This part carries the three moving contacts of a 240 V switch, insulates them from each other and turns them through 33°. The contacts are copper bars 96 x 10 x 2.5 with a 3 mm hole in the middle and long edges bevelled 2.3 x 0.75 on both sides to enter the fixed jaws, crossing the axis at -40, 0 and +40 mm, and the two-part housing closes on the shaft with 18.6 mm bores in walls whose outer faces lie at ±61.5. A cam on the same axis drives it through a slot 13.6 wide at radius 20, in a plate between 86.7 and 89.3 mm from the middle, with a fixed stop plate just beyond, up to 92; past 84 mm only a pin that fits those slots has room. Seen along the axis, the pin must lie in line with the bars. If contacts weld and someone forces the handle, the cam pushes with up to 1,050 N; arcs burn nearby, and 2,000 are made yearly.

It must insulate, resist arcs and take a hard push, so it is compression moulded in long-glass polyester (SMC), with the three copper bars as inserts. Resin fills each bar's 3 mm hole and keys it in place.

The shaft is 18 mm across, which gives 0.6 mm of play in the bores. Round each bar it swells to a 26 mm collar, so the bar is well embedded. Two more collars sit 0.6 mm outside the housing's walls and keep the shaft from sliding endways.

At one end a crank arm carries the driving pin at radius 20. The pin is 12 mm thick where it runs in the slots and 16 mm from there back to the arm. At 1,050 N the bending stress at the arm is 1,050 x 13.5 / 402 = 35 MPa. The shaft is stressed harder where it enters the housing, 26.5 mm from the cam's middle: 1,050 x 26.5 / 573 = 49 MPa in bending. Torsion in the shaft is about 18 MPa. Together they make a pull of 55 MPa; SMC breaks in bending at about 150 MPa, so the shaft holds.

The crank arm is drafted both ways from the plane through the axis, where the mould parts.

CAD program (CadQuery, mm):

```python
"""Rotor."""

import cadquery as cq

BOX_W = 204
SHEET = 1.5
PLATE = 2.5
WALL_Y = BOX_W / 2 - SHEET
PLAY = 0.25
LEVEL = PLATE + PLAY
DECK = 11
CRANK_R = 20
CRANK_PIN = 12
CAM_Z = DECK + PLAY
ROD_Z = CAM_Z + LEVEL
POLES, PITCH, DRAFT, MOULD_WALL = 3, 40, 1, 3
SHELL_W = POLES * PITCH + MOULD_WALL
ROTOR_D, ROTOR_PLAY, COLLAR_D, CRANK_Y, CRANK_T = 18, 0.6, 26, -69, 12
BLADE_R, BLADE_W, BLADE_KEY, BLADE_BEVEL = 48, 10, 3, (2.3, 0.75)


def both_sides(half):
    """The points of a symmetric section, from those of its right half."""
    return [(-x, y) for x, y in reversed(half)] + half


def span(x0, x1, y0, y1):
    """The corners of a rectangle."""
    return [(x0, y0), (x1, y0), (x1, y1), (x0, y1)]


def rounded(points, radius):
    """An outline with round corners."""
    return cq.Sketch().polygon(points + points[:1]).vertices().fillet(radius).reset()


POLE_Y = [(i - 1) * PITCH for i in range(POLES)]
BLADE_SECTION = both_sides([(BLADE_W / 2 - BLADE_BEVEL[0], 0), (BLADE_W / 2, BLADE_BEVEL[1]), (BLADE_W / 2, PLATE - BLADE_BEVEL[1]), (BLADE_W / 2 - BLADE_BEVEL[0], PLATE)])


def make_blade():
    """A length of drawn bar, whose edges are bevelled on both sides to lead it into the jaws."""
    key = cq.Workplane("XY").circle(BLADE_KEY / 2).extrude(2 * PLATE, both=True)
    blade = cq.Workplane("YZ").polyline(BLADE_SECTION).close().extrude(BLADE_R, both=True)
    return blade.cut(key)  # the rotor's resin keys through it


BLADES = [cq.Location((0, y + PLATE / 2, 0), (90, 0, 0)) for y in POLE_Y]


def rotor_body():
    """A shaft along y with a collar round each blade, a thrust collar outside each end wall, and the crank."""
    r, thrust = ROTOR_D / 2, SHELL_W / 2 + ROTOR_PLAY
    boss, pin_end = ROD_Z + LEVEL - WALL_Y, DECK - PLATE - WALL_Y
    outline = [(0, CRANK_Y - CRANK_T / 2), (r + 2, CRANK_Y - CRANK_T / 2 + 0.3), (r + 2, -thrust - 0.1), (r, -thrust)]
    for y in POLE_Y:
        outline += [(r, y - 5), (COLLAR_D / 2, y - 4), (COLLAR_D / 2, y + 4), (r, y + 5)]
    outline += [(r, thrust), (r + 2, thrust + 0.1), (r + 2, thrust + 4), (0, thrust + 4.5)]
    shaft = cq.Workplane("XY").polyline(outline).close().revolve(360, (0, 0, 0), (0, 1, 0))
    pin = (
        cq.Workplane("XY", origin=(CRANK_R, 0, 0))
        .polyline([(0, pin_end - 0.5), (CRANK_PIN / 2, pin_end), (CRANK_PIN / 2, boss), (r - 1, boss + 1), (r - 1, CRANK_Y), (0, CRANK_Y)])
        .close()
        .revolve(360, (0, 0, 0), (0, 1, 0))
    )
    web = (
        cq.Workplane("XY")
        .placeSketch(rounded(span(0, CRANK_R + r + 1, CRANK_Y - CRANK_T / 2 + 0.5, CRANK_Y + CRANK_T / 2), 2))
        .extrude(r, both=True, taper=2 * DRAFT)
    )
    return shaft.union(pin).union(web)


rotor = rotor_body()
blade = make_blade().val()
for place in BLADES:
    rotor = rotor.cut(cq.Workplane(obj=blade.moved(place)))

result = rotor
```
